A rod from the hand lever of a three-pole disconnector has to turn the shaft that moves the blades. Please design the piece that joins the two.

- **Shaft:** plain round steel bar, 12.7 mm, with no flat or key.
- **Rod end:** a forked yoke with an 8 mm steel journal between its cheeks. The journal is parallel to the shaft, 34 mm from axis to axis.
- **Along the shaft, from its end face:** the journal starts at a shoulder 4.41 mm inboard and stops at the yoke's cheek, 0.65 mm beyond the end.
- **Angle:** the journal lies directly opposite the shaft's two existing arms.

The rod pushes or pulls with up to 670 N, at changing angles, while the shaft turns about 87°. It does so at most five times an hour, indoors in free air. We build 3,000 switches a year, with one of these in each.

The part must pass a rod force into a plain round shaft, so it is welded on and made of S235, which welds easily. A round 12.9 mm hole lets the welding fixture set the angle to the arms.

The space on the journal is 4.41 + 0.65 = 5.06 mm. Plate of 4.76 mm fills it with 0.3 mm of end play. The journal's hole is 8.3 mm, which allows for stray in cutting and welding. Pressure there is 670/(8 x 4.76) = 18 MPa.

The outline is two rounds, of 11.5 and 9 mm radius, joined by straight tangents. That leaves about 5 mm of metal round each hole. The weakest section runs through the shaft hole. With the rod square to the crank, and no help from the weld, it sees 670 x 34/346 mm³ = 66 MPa, against a yield of 235.

A flat outline with two holes needs no die at 3,000 a year, so it is laser-cut and tumbled. Zinc plating follows welding.

The model, in FreeCAD:

```python
"""Crank. The origin is on the shaft's axis, in the middle of the plate's thickness,
1.88 mm inboard of the shaft's end face; x points to the journal, z lies along the shaft."""

import FreeCAD as App
import Part
from FreeCAD import Vector
import math

PLAY = 0.2
LOOSE = 0.3
SHAFT_D = 12.7
ARM_L = 34
CRANK_T, CRANK_HUB, CRANK_TIP = 4.76, 11.5, 9
YOKE_JOURNAL = 8


def eyes(length, r0, r1):
    """Outline round two eyes on the x axis."""
    angle = math.pi / 2 - math.asin((r0 - r1) / length)
    c, s = math.cos(angle), math.sin(angle)
    near_top, near_bottom = Vector(r0 * c, r0 * s, 0), Vector(r0 * c, -r0 * s, 0)
    far_top, far_bottom = Vector(length + r1 * c, r1 * s, 0), Vector(length + r1 * c, -r1 * s, 0)
    near_end = Part.Arc(near_top, Vector(-r0, 0, 0), near_bottom)
    far_end = Part.Arc(far_bottom, Vector(length + r1, 0, 0), far_top)
    outline = Part.Wire([
        near_end.toShape(),
        Part.LineSegment(near_bottom, far_bottom).toShape(),
        far_end.toShape(),
        Part.LineSegment(far_top, near_top).toShape(),
    ])
    return Part.Face(outline)


length = ARM_L
t = CRANK_T
r0 = CRANK_HUB
d0 = SHAFT_D + PLAY
r1 = CRANK_TIP
d1 = YOKE_JOURNAL + LOOSE

p = eyes(length, r0, r1).translated(Vector(0, 0, -t / 2)).extrude(Vector(0, 0, t))
p = p.cut(Part.makeCylinder(d0 / 2, 2 * t, Vector(0, 0, -t)))
p = p.cut(Part.makeCylinder(d1 / 2, 2 * t, Vector(length, 0, -t)))

result = p
Part.show(result)
```
